A suction bin has a lift-off lid that must seal all round. The datum is the lid's centre, x lengthwise.
- Inside its flanges the lid measures 509 x 461 mm.
- The bin's rim is a flat seat 25 mm wide, flush with the outside of a 508 x 460 mm box, where its edge is bent with a radius of 2.4 mm. At each corner the seat has a notch, 5.4 mm along x and 25.5 mm along y, in which the end wall stands 2.4 mm lower and sealant closes the bin. With the lid screwed on, the gap above the rim is 2.8 mm. The screws go in from the sides, and don't pull the lid down.
- Three props cross the bin under the lid. Their flat tops are 10 mm wide and begin at x = -125, -5 and 115 mm. The gap above them is 4.0 mm, and the lid should rest on them when suction pulls it down with up to 584 N.
- Keep clear of a pad, 100 x 160 mm, centred at x = 60, and of a 28 mm nut at x = 189, y = 100.
- Outdoors, with dew; the lid comes off often.
- Yearly need: 10.

Two different gaps have to be served by one flat sheet. At 4 mm thick, closed-cell foam is squeezed by 1.2 mm on the rim, about a third, which seals. Even a soft grade, which takes 14 to 35 kPa when squeezed by a quarter, pushes back with some 260 to 650 N over the rim's 18 500 mm². So the lid is pressed down and screwed one side at a time. The first side's screws then hold their share, and the opposite side takes up to half of the force, some 130 to 325 N, which is leant on by hand. Over the props it just touches, and takes load only when suction pulls the lid down.

The outline is 507.5 x 459.5 mm, so it drops inside the lid's flanges with 0.75 mm to spare on each side. The rim strips are just under 10 mm wide and lie along the outside of the 25 mm seat, with about 7.6 mm of their width on its flat. In the notches at the corners the foam would hang 1.2 mm above the end wall, over some 24 mm at each corner, and let air in. The sealant must therefore fill the notches level with the seat before the lid goes on. Three cross strips of 10 mm match the props.

Making rim and cross strips in one piece keeps the strips in place while the gasket is glued to the lid. The four openings between them clear the pad by 5 mm at each end and leave the nut free. The part is cut flat from sheet, with 4 mm radii inside the openings so that the foam doesn't tear at the corners.

The part in CadQuery (millimetres):

```python
"""Lid gasket."""

import cadquery as cq

FRAME_W = 460
BIN_L = 508
BIN_W = FRAME_W
STAY_X = (-125, -5, 115)
LID_GASKET_W, LID_GASKET_T = 10, 4


def slab(length, width, radius, thickness):
    """A plate with round corners, standing on the XY plane."""
    return (
        cq.Workplane("XY")
        .box(length, width, thickness, centered=(True, True, False))
        .edges("|Z")
        .fillet(radius)
    )


def make_lid_gasket():
    gasket = slab(BIN_L - 0.5, BIN_W - 0.5, 1, LID_GASKET_T)
    bars = [(x, x + LID_GASKET_W) for x in (-BIN_L / 2, *STAY_X, BIN_L / 2 - LID_GASKET_W)]  # the lid lies on the stays too
    for (_, start), (end, _) in zip(bars, bars[1:]):
        window = slab(end - start, BIN_W - 2 * LID_GASKET_W, 4, LID_GASKET_T)
        gasket = gasket.cut(window.translate(((start + end) / 2, 0, 0)))
    return gasket


result = make_lid_gasket()
```
